A small servo motor stands upright on a screw drive. This part joins them and keeps the shafts in line. Datum: the tops of four 6 mm spacers, on the shaft's axis.

- Spacers: at x=±13.5, y=±13.5; M3 x 35 cap screws pass down through them, with 14 mm of spacer and lid and then a 9 mm deep thread below the datum.
- Motor: face 21 mm above the datum, 26 mm across, widening to 30 mm; 12.95 mm pilot, 1.5 mm long; three M2.5 threads, 5 mm deep, on a 19 mm circle.
- Shaft: 4 mm, reaching down to the datum; a 12 mm coupling turns around it up to 6 mm.
- Torque: 37 mN m; motor about 150 g.
- Dry laboratory air; 20 a year.

The shafts must line up, so the part is round, turned and bored from aluminium bar, which is light enough to ride on a moving head.

A 13 mm bore takes the motor's pilot. Below it a 25 mm cavity, 15 mm deep, clears the coupling and gives room for the three M2.5 screw heads, which go in from below. The web between is 6 mm thick, so M2.5 x 10 screws hold 4 mm deep in the motor.

The body is 47 mm across and 17 mm high, with a 28 mm boss that brings the motor's face to 21 mm. The spacer screws stand 19.1 mm from the axis. Their 6 mm counterbores, 3.5 mm deep, hide the heads and leave 1.4 mm to the rim. An M3 x 35 screw then reaches 7.5 mm into the thread below. All screw holes can be drilled from the top.

The bore centres the motor in the part, but nothing centres the part over the screw drive: its 3.4 mm holes let it shift 0.2 mm to each side on the M3 screws, and a coupling this small takes only about 0.1 mm. So leave the four spacer screws loose until the coupling sits on both shafts, turn the shafts a few times so that the motor finds its centre, and then tighten the screws crosswise.

The part in OpenSCAD (millimetres):

```openscad
// Motor flange.

$fn = 96;
eps = 0.01;

CLEAR_2_5 = 2.9;
CLEAR_3 = 3.4;
BREAK = 0.3;  // lead-in chamfer of turned edges

TIE_AT = 13.5;
MOTOR_FLANGE = [[47, 17], [28, 4]];  // diameter, length
MOTOR_FLANGE_INSIDE = [[25, 15], [13, 6]];
SERVO_SCREW_R = 9.5;
FLANGE_SCREW_SINK = [6, 3.5];  // counterbore: diameter, depth

height = MOTOR_FLANGE[0][1] + MOTOR_FLANGE[1][1];

// The closed half section as (radius, z), with its square outer corners chamfered.
module section() {
    flange_r = MOTOR_FLANGE[0][0] / 2;
    flange_z = MOTOR_FLANGE[0][1];
    neck_r = MOTOR_FLANGE[1][0] / 2;
    pocket_r = MOTOR_FLANGE_INSIDE[0][0] / 2;
    pocket_z = MOTOR_FLANGE_INSIDE[0][1];
    bore_r = MOTOR_FLANGE_INSIDE[1][0] / 2;

    polygon([
        [flange_r - BREAK, 0], [flange_r, BREAK],
        [flange_r, flange_z - BREAK], [flange_r - BREAK, flange_z],
        [neck_r, flange_z],
        [neck_r, height - BREAK], [neck_r - BREAK, height],
        [bore_r + BREAK, height], [bore_r, height - BREAK],
        [bore_r, pocket_z + BREAK], [bore_r + BREAK, pocket_z],
        [pocket_r, pocket_z],
        [pocket_r, BREAK], [pocket_r + BREAK, 0]
    ]);
}

module flange_screws() {
    top = MOTOR_FLANGE[0][1];
    for (x = [-TIE_AT, TIE_AT], y = [-TIE_AT, TIE_AT])
        translate([x, y, 0]) {
            translate([0, 0, -eps])
                cylinder(d = CLEAR_3, h = top + 2 * eps);
            translate([0, 0, top - FLANGE_SCREW_SINK[1]])
                cylinder(d = FLANGE_SCREW_SINK[0], h = FLANGE_SCREW_SINK[1] + eps);
        }
}

module servo_screws() {
    for (a = [90, 210, 330])
        rotate([0, 0, a])
            translate([SERVO_SCREW_R, 0, MOTOR_FLANGE_INSIDE[0][1] - eps])
                cylinder(d = CLEAR_2_5, h = MOTOR_FLANGE_INSIDE[1][1] + 2 * eps);
}

difference() {
    rotate_extrude() section();
    flange_screws();
    servo_screws();
}
```
